- Keeps hose water and wet grass out of a mower's battery bay, whose hatch closes from below.
- Opening, with x from the centre line and y from the drive axle: front edge y = −52 out to x = ±34, slanting to (±40, −33), stepping out there to x = ±58, rear edge y = 45. Corner radii are 4 to 6 mm.
- A rim on the hatch stands 0.7 mm inside this outline.
- Closed, the hatch's plate and the chassis face are 2.0 mm apart.
- The plate ends at x = ±74, y = −58 in front and y = 60 behind.
- Hatch screws at (±66, −50) and (±66, 52), in bosses 11.5 mm across that cross the gap.
- The four screws set the gap. The plate is plastic and must not bow.
- It stays with the hatch when that is opened, a few times in its life.
- 30,000 a year.

The gap is fixed at 2 mm, so the seal has to be soft enough to close it without bending the hatch. I take 3 mm closed-cell EPDM foam, which is squeezed by a third. Open-cell foam would soak up water and let it through. If the foam pushes back with 50 kPa, its roughly 2,200 mm² need 110 N, or 28 N a screw.

The ring follows the opening. Its inner edge lies 0.3 mm outside it, which keeps the foam 1 mm clear of the hatch's rim. Its outer edge is 5.5 mm out, giving a band 5.2 mm wide. At the rear corners that still leaves about 1 mm to the screw bosses, so the foam doesn't ride up on them. In front the foam ends 0.5 mm inside the plate's edge, so the band can't be wider there.

It is die-cut in one piece from self-adhesive sheet. There is no joint to leak, and it stays on the hatch when the battery is changed.

The model, in build123d:

```python
"""Hatch seal."""

import math
from build123d import *

HATCH_SEAL, HATCH_SEAL_T = (0.3, 5.5), 3  # its edges, from the bay's
BAY = [(0, -52), (34, -52, 5), (40, -33, 6), (58, -33, 4), (58, 45, 4), (0, 45)]


def corners(points, grow=0.0, mirrored=False):
    """The corners (x, y, radius) of an outline, anticlockwise and grown all round; mirrored about x = 0 if asked. Gives each one's place, radius, and ways in and out."""
    points = list(points) + [(-p[0], *p[1:]) for p in points[::-1] if p[0] and mirrored]
    if sum(a[0] * b[1] - b[0] * a[1] for a, b in zip(points, points[1:] + points[:1])) < 0:
        points.reverse()
    for a, p, b in zip(points[-1:] + points, points, points[1:] + points[:1]):
        u, v = (Vector(p[:2]) - Vector(a[:2])).normalized(), (Vector(b[:2]) - Vector(p[:2])).normalized()
        turn = math.atan2(u.cross(v).Z, u.dot(v))
        corner = Vector(p[:2]) + Vector(u.Y + v.Y, -u.X - v.X) * (grow / (1 + u.dot(v)))
        yield corner, max(p[2] + math.copysign(1, turn) * grow, 0.3) if len(p) > 2 and abs(turn) > 1e-4 else 0, u, v


def outline(points, grow=0.0, mirrored=False):
    """A face with rounded corners."""
    arcs = []
    for corner, radius, u, v in corners(points, grow, mirrored):
        reach = radius * math.tan(abs(math.atan2(u.cross(v).Z, u.dot(v))) / 2)
        arcs.append((corner - u * reach, corner + v * reach, u))
    edges = []
    for (start, end, way), following in zip(arcs, arcs[1:] + arcs[:1]):
        if (end - start).length > 1e-6:
            edges.append(Edge.make_tangent_arc(start, way, end))
        edges.append(Edge.make_line(end, following[0]))
    return Face(Wire(edges))


with BuildPart() as seal:
    with BuildSketch():
        add(outline(BAY, HATCH_SEAL[1], True))
        add(outline(BAY, HATCH_SEAL[0], True), mode=Mode.SUBTRACT)
    extrude(amount=HATCH_SEAL_T)

result = seal.part
```
